This is the upright spine of a hand-turned welding turntable, with heights counted from the floor: it is closed by pivot plates at 290 and 2300 mm, turns in bearings centred at 216 and 2359 mm, carries a table on its front and another on its back, and has the leaves of a 34 mm thick partition welded to its sides. Each table's support has a flange 100 mm wide, and M12 bolts clamp both flanges through the column at 315 and 546 mm, 26 mm either side of its middle; an 11 mm welding cable enters from each table at 435 mm and leaves through the lower pivot. With 150 kg on one table only, centred 552 mm from the axis, bending of the column may move a table's edge 1052 mm out by less than 1 mm; 30 a year.

Stiffness decides the section. The one-sided load is 1500 N × 0.552 m = 828 N m, brought in near the lower bearing. A 100 × 100 × 6 mm tube has about 3.1 × 10⁶ mm⁴ and turns there by 0.66 mrad, which moves the table's edge 0.7 mm. An 80 × 80 × 5 tube would give about 1.6 mm and fail. The chosen tube is also as wide as the support flanges.

It is sawn to 2010 mm and drilled in a jig. Four 20 mm holes go right through for the M12 bolts. They leave room for spacer sleeves, so that tightening does not crush the walls.

At the upper holes the bending is about 700 N m. Even with the holes taken off, the stress is about 17 MPa, far below what S355 bears. A 25 mm hole through both walls at 435 mm lets in the two cables, with room for a grommet round each.

The model, in OpenSCAD:

```openscad
// Column.

$fn = 96;

DOOR_Z1 = 2312;
COLUMN = 100;
COLUMN_WALL = 6;
COLUMN_Z0 = 290;
COLUMN_PLATE = 12;
COLUMN_Z1 = DOOR_Z1 - COLUMN_PLATE;
STUB_BORE = 25;
FLANGE_BOLT_X = 26;
FLANGE_BOLT_LEVELS = [315, 546];
RETURN_Z = 435;
SLEEVE = 20;
EPS = 0.1;

module rounded_rectangle(w, h, r) {
    offset(r = r)
        square([w - 2 * r, h - 2 * r], center = true);
}

// Section of a rectangular tube, with corners of two walls' radius.
module hollow(w, h, wall) {
    difference() {
        rounded_rectangle(w, h, 2 * wall);
        rounded_rectangle(w - 2 * wall, h - 2 * wall, wall);
    }
}

// A bore along y, through both walls of the column.
module cross_bore(x, z, d) {
    translate([x, 0, z])
        rotate([90, 0, 0])
            cylinder(d = d, h = COLUMN + 2 * EPS, center = true);
}

FLANGE_BOLTS = [for (z = FLANGE_BOLT_LEVELS, k = [-1, 1]) [k * FLANGE_BOLT_X, z]];

module column() {
    difference() {
        translate([0, 0, COLUMN_Z0])
            linear_extrude(height = COLUMN_Z1 - COLUMN_Z0)
                hollow(COLUMN, COLUMN, COLUMN_WALL);
        for (p = FLANGE_BOLTS)
            cross_bore(p[0], p[1], SLEEVE);
        cross_bore(0, RETURN_Z, STUB_BORE);
    }
}

column();
```
